One pin carries the lid of a benchtop unit. It goes in last, from one side, and must come out again for service.

- Two fixed plates, each 10 mm thick, stand 53.4 mm apart.
- The near plate has a plain 6.0 mm bore.
- The far plate has a 6.0 mm bore, 3 mm deep from its inner face, then an M4 thread through the remaining 7 mm.
- Between them the lid's leg, 51 mm wide, turns on two acetal bushes of 6.0 mm bore, each reaching 20 mm in from an end of the leg.
- The pin must not turn with the lid, nor draw the two plates together.
- Load: 720 N across the pin, shared by both bushes, when the open lid is pushed backward.
- Indoor air, no lubrication, wiped with isopropanol.
- 60 a year.

The pin is a shoulder screw. Its 5.95 mm shank bears in both plates, and the M4 thread only keeps it in. The shoulder seats 3 mm deep in the far plate, so the shank there, not the 3 mm neck next to the thread, takes the side load.

From shoulder to head the shank is 66.7 mm, 0.3 mm more than the seat, gap and near plate together. The shoulder therefore tightens first, and the head cannot pull the plates onto the leg. Low-strength thread locker on the M4 thread keeps the moving lid from unscrewing the pin, and still lets a screwdriver take it out.

Each bush takes 360 N. Centred in the bush, 11.2 mm from the plate, that bends the shank with 360 x 11.2 / 20.7 = 195 MPa. This is the tightest point, as annealed 303 yields at about 240.

303 stainless turns well and runs dry in acetal without rusting. The shank is eleven times as long as it is thick, so the thread end has a centre hole to support it in the lathe. The M4 end passes through the bushes without touching them, and a slot in the 9 mm head takes a screwdriver.

The part in CadQuery (millimetres):

```python
"""Hinge pin. A shoulder screw: the shoulder, at z = 0, seats in the far plate."""

from math import radians, tan
import cadquery as cq

ARM_W = 51
EDGE = 0.5
BUSH_FLANGE_T = 1
PIN_BORE, PIN_PLAY, PIN_SEAT, PIN_THREAD, PIN_THREAD_L, PIN_RELIEF, PIN_CENTRE = 6, 0.05, 3, 4, 7, (3, 2), 1.5
PIN_HEAD_D, PIN_HEAD_H, PIN_SLOT = 9, 3, (1.5, 1.2)
BASE_W = ARM_W + 2 * BUSH_FLANGE_T + 0.4
CHEEK_T = 10
PIN_L = PIN_SEAT + BASE_W + CHEEK_T + 0.3


def turned(*profile):
    """A solid of revolution about Z from (radius, z) corners."""
    return cq.Workplane("XZ").polyline(profile).close().revolve(360, (0, 0, 0), (0, 1, 0))


r, head, (neck, relief), top = (PIN_BORE - PIN_PLAY) / 2, PIN_HEAD_D / 2, PIN_RELIEF, PIN_L + PIN_HEAD_H
tip = PIN_THREAD / 2
slot_w, slot_h = PIN_SLOT

pin = turned((0, PIN_CENTRE - PIN_THREAD_L), (PIN_CENTRE * tan(radians(30)), -PIN_THREAD_L),
             (tip - EDGE, -PIN_THREAD_L), (tip, EDGE - PIN_THREAD_L), (tip, -relief), (neck / 2, -relief),
             (neck / 2, 0), (r - EDGE, 0), (r, EDGE), (r, PIN_L), (head, PIN_L), (head, top - EDGE), (head - EDGE, top), (0, top))

result = (
    pin.copyWorkplane(cq.Workplane("XY", origin=(0, 0, top)))
    .rect(PIN_HEAD_D + 2, slot_w)
    .cutBlind(-slot_h)
)
```
